In an oil coupling on a robot's tool, a sprung sleeve closes over a fixed stem, and a flat nipple pushes it back 6.8 mm at each of 300,000 dockings. From the coupler's front face, the sleeve stands 7 mm forward through an 18.2 mm mouth, 1.5 mm deep, with a 19.6 mm chamber behind; the stem has a 6.95 mm head with an O-ring 4.6 to 5.9 mm forward, an 11.95 mm barrel with an O-ring 10.2 to 12.2 mm back, and a flange 21 mm back, from which a spring of 15.4 mm inside and 18.6 mm outside diameter pushes. The sleeve's face carries a bonded rubber ring, 8.8 to 11.8 mm in diameter and 1.5 mm deep, whose crest ends at 11.2 mm; oil reaches 100 bar, and 1,200 sleeves are needed a year.

Oil pressure must hold this sleeve against the nipple without driving the coupling apart harder than necessary. The inside is bored to 12 mm, just larger than the 11.2 mm rubber crest. The difference, 14.6 mm² at 10 N/mm², presses the sleeve forward with 146 N. Each line parts the halves with 1.1 kN; pressure on the whole 18 mm nose would give 2.5 kN.

It is turned from stainless 303, which cuts freely and resists rust. The 3.2 mm front wall leaves 1.7 mm behind the rubber groove, and its 7 mm hole shuts on the stem's head. A 19.4 mm collar stops behind the mouth and takes the spring.

The tail is 14.5 mm outside to pass through the spring. Its 1.25 mm wall sees 10 x 6 / 1.25 = 48 MPa. It ends 13.6 mm back, far enough to cover the barrel's O-ring, and stops 0.6 mm short of the flange when pushed in. A cone at each end leads the O-rings in.

The model, in build123d:

```python
"""Valve sleeve."""

from collections import namedtuple
from build123d import *

Bore = namedtuple("Bore", "d depth")
Groove = namedtuple("Groove", "d top width")
NOSE_D = 18
NOSE_H = 7
CHAMBER_D = 19.6
STEM_HEAD_D = 7
SLIDER_BORE = 12  # the oil parts the halves on this diameter only; the face seal lies within it, so pressure keeps it shut
SLIDER_WALL, SLIDER_STOP, SLIDER_COLLAR, SLIDER_TAIL = 3.2, 1.5, 2.7, Bore(14.5, 13.6)
FACE_GROOVE = Bore(11.8, 1.5)
FACE_GROOVE_W = 1.5


def turned(profile):
    """A solid of revolution about z, from (diameter, z) corners."""
    with BuildPart() as part:
        with BuildSketch(Plane.XZ):
            Polygon(*[(d / 2, z) for d, z in profile], align=None)
        revolve(axis=Axis.Z)
    return part.part


def groove(size, from_d):
    low = size.top - size.width
    add(turned([(size.d, size.top), (from_d, size.top), (from_d, low), (size.d, low)]), mode=Mode.SUBTRACT)


def bar(outline):
    """An outline from top to bottom, closed along the axis."""
    return turned([(0, outline[0][1]), *outline, (0, outline[-1][1])])


SLIDER_OUTLINE = [(NOSE_D - 0.6, NOSE_H), (NOSE_D, NOSE_H - 0.5), (NOSE_D, -SLIDER_STOP), (CHAMBER_D - 0.2, -SLIDER_STOP),
                  (CHAMBER_D - 0.2, -SLIDER_COLLAR), (SLIDER_TAIL.d, -SLIDER_COLLAR), (SLIDER_TAIL.d, -SLIDER_TAIL.depth)]
SLIDER_INSIDE = [(STEM_HEAD_D + 0.7, NOSE_H), (STEM_HEAD_D, NOSE_H - 0.6), (STEM_HEAD_D, NOSE_H - SLIDER_WALL),  # a cone at each end leads an O-ring in
                 (SLIDER_BORE, NOSE_H - SLIDER_WALL), (SLIDER_BORE, 1 - SLIDER_TAIL.depth), (SLIDER_BORE + 0.8, -SLIDER_TAIL.depth)]

with BuildPart() as part:
    add(bar(SLIDER_OUTLINE))
    add(bar(SLIDER_INSIDE), mode=Mode.SUBTRACT)
    groove(Groove(FACE_GROOVE.d, NOSE_H, FACE_GROOVE.depth), FACE_GROOVE.d - 2 * FACE_GROOVE_W)

result = part.part
```
